Holds a liquid feed pipe beside a drone's mist head.

Datum: the head's axis, z up from the clip's lower face.

- The head's cap is slightly conical here: radius 24.6 mm at z 0, 24.4 mm at z 14. It has M3 inserts at z 7, at 60°, 180° and 300° from +x.
- The pipe is a 12 mm aluminium tube, parallel to the axis at x 45. A spout welded to its lower end reaches in over the head's 60 mm disc.
- A push-in hose fitting, 16 mm across, stands on the clip's upper face at z 14.
- Liquid at 3 bar pushes along the pipe with up to 34 N.
- The pipe must come out for cleaning while the clip stays on the cap.
- Spray chemicals and vibration. Make 6,000 a year.

Two rings on a common web do this in one piece of glass-filled nylon, moulded along the pipe. The large ring follows the cap's cone with a wall of about 2 mm and is held by three radial M3 screws. The small ring is 18 mm across, so the pipe has about 2.8 mm of plastic round it and the hose fitting has a face to stand on.

The 34 N along the pipe is taken by friction. A 1.8 mm slit runs through the web into both rings, and one M3 screw across it at x 32 draws them shut. Loosen that screw, release the hose fitting, turn the spout outward, clear of the disc, and the pipe slides out downward, while the other three keep the clip on the cap.

About 9 mm of web shows between the rings, which leaves room for the screw's head. The slit leaves two 2 mm legs that bend easily as it closes. The screw holes lie across the draw and are drilled.

The part in CadQuery (millimetres):

```python
"""Pipe clip. Its lower face, z 0 in the brief, lies at z -222 here."""

import math
import cadquery as cq

CLEAR = {3: 3.4}
CAP_Z = (-180, -254)
CAP_D = 50
PIPE_X = 45
PIPE_D = 12
CLIP_Z = (-208, -222)
CLIP_SCREW_X = 32
CLIP_WEB = 2.9


def slope(degrees):
    return math.tan(math.radians(degrees))


def pad(x0, x1, y0, y1, z0, z1, draft=0):
    """A rectangle extruded from z0 to z1, narrowing by the draft."""
    return (
        cq.Workplane("XY", origin=((x0 + x1) / 2, (y0 + y1) / 2, z0))
        .rect(x1 - x0, y1 - y0)
        .extrude(z1 - z0, taper=draft)
    )


def boss(at, d, length, draft=0):
    """A round boss, narrowing upwards by the draft."""
    cone = cq.Solid.makeCone(d / 2, d / 2 - length * slope(draft), length, cq.Vector(*at), cq.Vector(0, 0, 1))
    return cq.Workplane(obj=cone)


BODY_ANGLES = (60, 180, 300)


def clip_moulding():
    """Two rings on a slit web, which a screw draws shut."""
    top, end = CLIP_Z
    height = top - end
    cap_r = lambda z: CAP_D / 2 - 0.8 * (z - CAP_Z[1]) / (CAP_Z[0] - 15 - CAP_Z[1])
    cap = cq.Solid.makeCone(cap_r(end) + 0.05, cap_r(top) + 0.05, height, cq.Vector(0, 0, end), cq.Vector(0, 0, 1))
    pipe = cq.Solid.makeCone(
        PIPE_D / 2, PIPE_D / 2 + height * slope(0.5), height, cq.Vector(PIPE_X, 0, top), cq.Vector(0, 0, -1)
    )
    return (
        boss((0, 0, end), CAP_D + 3.5, height, draft=1)
        .union(boss((PIPE_X, 0, end), PIPE_D + 6, height, draft=1))
        .union(pad(20, PIPE_X, -CLIP_WEB, CLIP_WEB, end, top, draft=1))
        .cut(cq.Workplane(obj=cap))
        .cut(cq.Workplane(obj=pipe))
        .cut(pad(20, PIPE_X, -0.9, 0.9, end, top, draft=0.6))
    )


middle = sum(CLIP_Z) / 2
radial_hole = cq.Workplane("YZ", origin=(CAP_D / 2 - 1, 0, middle)).circle(CLEAR[3] / 2).extrude(3)
screw_hole = (
    cq.Workplane("XZ", origin=(CLIP_SCREW_X, CLIP_WEB, middle)).circle(CLEAR[3] / 2).extrude(2 * CLIP_WEB)
)

result = clip_moulding().cut(screw_hole)
for angle in BODY_ANGLES:
    result = result.cut(radial_hole.rotate((0, 0, 0), (0, 0, 1), angle))
```
